Two pivots carry the forearm of a large robot on its lower arm, one on each side of the elbow. Depths run inward from the outer face of the forearm's cheek.

- Cheek: 90 mm bore, 50 mm long, with eight M8 threads on a 110 mm circle in a face 148 mm across.
- Shaft seal in the lower arm: 90 x 110 x 12 mm, from 54 to 66 mm.
- Taper roller bearing 30212: 60 mm bore, cone 22 mm wide, its back at 68 mm. Its preload is set at assembly with a shim of about 0.5 mm.
- Radial load on one pivot: up to 65 kN at the drive's peak torque.
- The bearing is greased from outside, and the fresh grease must arrive between seal and bearing.
- The pivot must come out again for service.
- 300 a year.

Turned from heat-treated 42CrMo4, the pivot has its bearing seat, seal track and flange cut in one chucking, so they run true to each other.

The 90 mm body is pressed through the whole cheek with 0.04 mm of interference. The cheek therefore takes the radial load. The taper bearing, with its thrust factor Y of 1.5, also pushes the pivot outward with 0.5 x 65 / 1.5 = 22 kN. The eight M8 screws hold the 12 mm flange down against that, with 2.7 kN each. At the shoulder of the 60 mm seat, 65 kN acting 11.5 mm away gives 35 N/mm². That shoulder lies at 67.5 mm and leaves room for the shim.

Grease enters a nipple on the outer boss and follows a 6 mm axial hole to a 5 mm cross hole at 25 mm depth. The cheek's bore shuts the mouth of that hole. A second 5 mm hole, 40 mm off the axis, leads the grease out at 66 mm, between seal and bearing.

Two M8 threads in the flange take jacking screws to push the pivot out.

The model, in CadQuery:

```python
"""Trunnion. z = 0 is the cheek's outer face and z points outward, so the brief's depths are negative here.
ARM_BOSS, LINK_INNER and TRUNNION_FACE are measured from the elbow's middle plane."""

import cadquery as cq

MILLED_SLIP = 0.14
PRESS = 0.04
SHIM = 0.5
PITCH = 1.25  # M8
TAP_DRILL = 6.8
CLEARANCE = 9
DRILL_POINT = 0.3  # of the diameter
CHAMFER = 0.8

TAPER_BORE = 60
SEAL_BORE, SEAL_WIDTH = 90, 12


def revolved(profile):
    """The profile (radius, z) turned about z."""
    return cq.Workplane("XZ").polyline(profile).close().revolve(360, (0, 0), (0, 1))


def drill(d, depth, origin, x_dir=(1, 0, 0), out=(0, 0, 1)):
    """A drilled hole with its point, from a face whose normal is out."""
    tool = revolved([(0, 0), (d / 2, 0), (d / 2, -depth), (0, -depth - DRILL_POINT * d)])
    return cq.Workplane(obj=tool.val().moved(cq.Plane(origin, x_dir, out).location))


ARM_BOSS = 146
LINK_INNER = -150
TRUNNION_FACE, TRUNNION_PCD = 200, 110
TRUNNION_SEAL = ARM_BOSS - SEAL_WIDTH - TRUNNION_FACE
TRUNNION_SHOULDER = TRUNNION_SEAL - 2 + SHIM  # a shim on it sets the bearings' preload
TRUNNION_FIT = TRUNNION_FACE + LINK_INNER  # it is pressed through the whole cheek, which takes the radial load off its screws
TRUNNION_END = TRUNNION_SEAL - 26
JOURNAL_R = TAPER_BORE / 2
SEAL_R = (SEAL_BORE - MILLED_SLIP) / 2
FIT_R = (SEAL_BORE + PRESS) / 2
GREASE_WAY, GREASE_CROSSING, GREASE_OUTLET = 5, -TRUNNION_FIT / 2, 40

# The turned body, with its square outside corners chamfered
body = revolved([
    (0, TRUNNION_END),
    (JOURNAL_R - CHAMFER, TRUNNION_END), (JOURNAL_R, TRUNNION_END + CHAMFER),
    (JOURNAL_R, TRUNNION_SHOULDER), (36, TRUNNION_SHOULDER), (36, TRUNNION_SEAL),
    (SEAL_R - CHAMFER, TRUNNION_SEAL), (SEAL_R, TRUNNION_SEAL + CHAMFER),
    (SEAL_R, -TRUNNION_FIT - 2), (FIT_R, -TRUNNION_FIT), (FIT_R, 0),
    (66 - CHAMFER, 0), (66, CHAMFER),
    (66, 12 - CHAMFER), (66 - CHAMFER, 12),
    (44, 12), (44, 20 - CHAMFER), (44 - CHAMFER, 20),
    (33, 20), (33, 40 - CHAMFER), (33 - CHAMFER, 40),
    (0, 40),
])

# Flange screws
flange = cq.Workplane("XY", origin=(0, 0, 12))
body = body.copyWorkplane(flange).polarArray(TRUNNION_PCD / 2, 22.5, 360, 8).hole(CLEARANCE)

# M8 thread for the grease nipple's end
body = body.cut(drill(TAP_DRILL, 10 + 2 * PITCH, (0, 0, 40)))
body = body.copyWorkplane(cq.Workplane("XY", origin=(0, 0, 40))).hole(8, 10)

# Grease ways
body = (
    body
    .cut(drill(6, 70, (0, 0, 40)))
    .cut(drill(GREASE_WAY, SEAL_BORE / 2, (0, FIT_R, GREASE_CROSSING), (-1, 0, 0), (0, 1, 0)))
    .cut(drill(GREASE_WAY, GREASE_CROSSING - TRUNNION_SEAL, (0, GREASE_OUTLET, TRUNNION_SEAL), (1, 0, 0), (0, 0, -1)))
)

# M8 threads for jacking it out
result = body.copyWorkplane(flange).polarArray(TRUNNION_PCD / 2, 0, 360, 2).hole(8)
```
